Four air lines change from fixed to moving tube on top of a robot's elbow, and need a firm place to do it. Datum: the valve tray's top surface, midway between two M5 threads that lie under it, 16 mm apart across the arm. The valves' base stands on the same tray: it begins 11 mm ahead of the threads and 15 mm to the left of the datum.

The unions stand one above another, pointing forward. The lowest axis is 88 mm above the tray, so that its tube clears the module behind. The unions' rear nuts bear on a plane 25 mm behind the threads. Each union has a 14 mm thread and 17 mm hexagons, and must be able to turn with its neighbours in place.

The tubes flex with every move, and somebody will pull one off by hand: take 50 N at the top union. There is coolant mist, and no paint should flake off near the fittings. Make 60 a year.

An upright wall on a screwed foot is one bend, so the bracket is cut by laser from 6 mm stainless 304, folded square and tumbled. It stays bare.

The unions are 20 mm apart. A 17 mm hexagon measures 19.6 mm over its corners, so each can turn past the next. That puts the holes, 14.2 mm each, at 88, 108, 128 and 148 mm, in a wall 32 mm wide and 164 mm high.

The thickness comes from the pull. 50 N at the top hole has a lever of 136 mm to the end of the bend, so 6.8 N m acts on 32 x 6² / 6 = 192 mm³, or 35 MPa. In 2 mm sheet it would be about 320 MPa, beyond the steel's yield.

The foot has two 5.5 mm holes, 16 mm apart, for the M5 screws. It ends 10 mm ahead of them, which leaves 1 mm to the valves' base.

The part in FreeCAD (millimetres):

```python
"""Union bracket. x points forward, y to the left, and z = 0 is the tray's top; the datum midway between the threads lies at x = 41, y = -18.
UNIONS, CAGE_TOP and TRAY_TOP are heights above the elbow's axis, 96 below the tray's top."""

import math
import FreeCAD as App
import Part
from FreeCAD import Vector

CLEARANCE = {3: 3.4, 4: 4.5, 5: 5.5, 6: 6.6, 8: 9, 10: 11, 16: 18}


def polar(radius, angle, centre=(0, 0)):
    return centre[0] + radius * math.cos(math.radians(angle)), centre[1] + radius * math.sin(math.radians(angle))


CAGE_TOP = 94
BRACKET_THICK = 6
TRAY_TOP = CAGE_TOP + 2
BRACKET_BOLTS = [(41, -26), (41, -10)]
UNIONS, UNION_AT = [184 + 20 * k for k in range(4)], (16, -18)

t = BRACKET_THICK
back, front = UNION_AT[0], 51
right, width = UNION_AT[1] - 16, 32
bend = (back + 2 * t, 2 * t)  # the bend's axis, in x and z
top = bend[1] + 152


def point(x, z):
    return Vector(x, right, z)


def line(a, b):
    return Part.LineSegment(point(*a), point(*b)).toShape()


def bend_arc(radius):
    return Part.Arc(*[point(*polar(radius, angle, bend)) for angle in (180, 225, 270)]).toShape()


# The bent sheet's section, extruded across its width
section = Part.Wire([
    line((back + t, bend[1]), (back + t, top)),
    line((back + t, top), (back, top)),
    line((back, top), (back, bend[1])),
    bend_arc(2 * t),
    line((bend[0], 0), (front, 0)),
    line((front, 0), (front, t)),
    line((front, t), (bend[0], t)),
    bend_arc(t),
])
bracket = Part.Face(section).extrude(Vector(0, width, 0))

holes = [Part.makeCylinder(CLEARANCE[5] / 2, t + 2, Vector(x, y, -1)) for x, y in BRACKET_BOLTS]
holes += [Part.makeCylinder(14.2 / 2, t + 2, Vector(back - 1, UNION_AT[1], z - TRAY_TOP), Vector(1, 0, 0)) for z in UNIONS]

result = bracket.cut(holes)
Part.show(result)
```
